A pull rod bends a walking robot's knee. Its lower eye sits in a fork at the top of the aluminium shin, and this pin joins the two.

The fork is 30 mm wide overall with an 11 mm slot in the middle, so each cheek is 9.5 mm thick. The cheeks can be bored to suit your pin, up to 12 mm. In the rod's eye is a full-complement needle cup, 10 × 14 × 10, whose needles run directly on the pin. The eye swings through up to 128°.

Peak force is 5.2 kN, square to the pin, and reverses in direction. The pin must stay put without clips, since there is no room beyond the cheeks. It is fitted from one side with the rod already in the fork. Two per robot make 100 a year.

Needles running on the pin need a hard, ground raceway, and the reversing load needs a tough core, so it is 16MnCr5, case-hardened and ground.

A plain 10 mm pin pressed into both cheeks would drag its raceway through the first bore. I step it instead: 12.04 mm in the first cheek, 10 mm through the needles, 8.04 mm in the far cheek. The raceway passes the 12 mm bore freely, both ends press home together, and the shoulder stops against the far cheek. The press fits hold it, and it ends flush at 30 mm.

Taking each cheek's support at its middle, 10.25 mm from the centre, the bending moment is 2,600 × (10.25 − 2.5) = 20,200 N mm. On 10 mm diameter that is 205 MPa. The shoulder to the small end is worse: 2,600 × 4.75 = 12,350 N mm on 8.04 mm gives 242 MPa, which the steel's core would bear on a smooth pin. But a sharp inside corner at that shoulder, even if it comes out with a 0.1 mm radius, raises the stress about 2.5 times, to some 600 MPa, and under the reversing load a crack can start there. So I give this corner a 0.3 mm radius, which brings the peak down to about 2 × 242 = 484 MPa, within reach of the hardened case. The inside corner at the 12.04 mm end carries the same moment on 10 mm, only 126 MPa, and stays near 340 MPa even with a 0.1 mm radius. I ask the shin's designer for a 0.4 mm chamfer on the far bore at the slot, so that the shoulder still seats; a countersink reaches it through the 12 mm bore. Between its chamfers the small end then presses on its cheek with 2,600/(8.04 × 8.6) = 38 MPa, which the aluminium bears easily. Chamfers of 0.5 mm lead both seats in.

CAD program (CadQuery, mm):

```python
"""Lever pin."""

import math
import cadquery as cq

LEAD = 0.5
PIN_FIT = 0.04
ROD_CUP = (10, 14, 10)
ROD_PLAY = 0.5
LEVER_HEAD_D = 12
LEVER_TIP_D = 8
LEVER_FILLET = 0.3  # at the shoulder; a 0.4 chamfer on the far bore clears it
SHIN_W = 30


def chamfered(profile):
    """A turned outline of (r, z) corners; a third number breaks that corner."""
    points = []
    for k, (r, z, *size) in enumerate(profile):
        if not size:
            points.append((r, z))
            continue
        for other in (profile[k - 1], profile[(k + 1) % len(profile)]):
            share = size[0] / math.dist((r, z), other[:2])
            points.append((r + (other[0] - r) * share, z + (other[1] - z) * share))
    return points


CRANK_Z = ROD_CUP[2] / 2 + ROD_PLAY
PIN_R = ROD_CUP[0] / 2
LEVER_HEAD_R, LEVER_TIP_R = (LEVER_HEAD_D + PIN_FIT) / 2, (LEVER_TIP_D + PIN_FIT) / 2
LEVER_PIN = [  # its raceway passes the first cheek freely, and its shoulder stops on the second
    (0, -SHIN_W / 2), (LEVER_TIP_R, -SHIN_W / 2, LEAD), (LEVER_TIP_R, -CRANK_Z), (PIN_R, -CRANK_Z, 0.3), (PIN_R, CRANK_Z), (LEVER_HEAD_R, CRANK_Z, LEAD),
    (LEVER_HEAD_R, SHIN_W / 2, LEAD), (0, SHIN_W / 2),
]

pin = (
    cq.Workplane("XZ")
    .polyline(chamfered(LEVER_PIN))
    .close()
    .revolve(360, (0, 0), (0, 1))
    .edges("%CIRCLE")
    .filter(lambda e: abs(e.radius() - LEVER_TIP_R) < 0.01 and abs(e.Center().z + CRANK_Z) < 0.01)
    .fillet(LEVER_FILLET)
)

result = pin
```
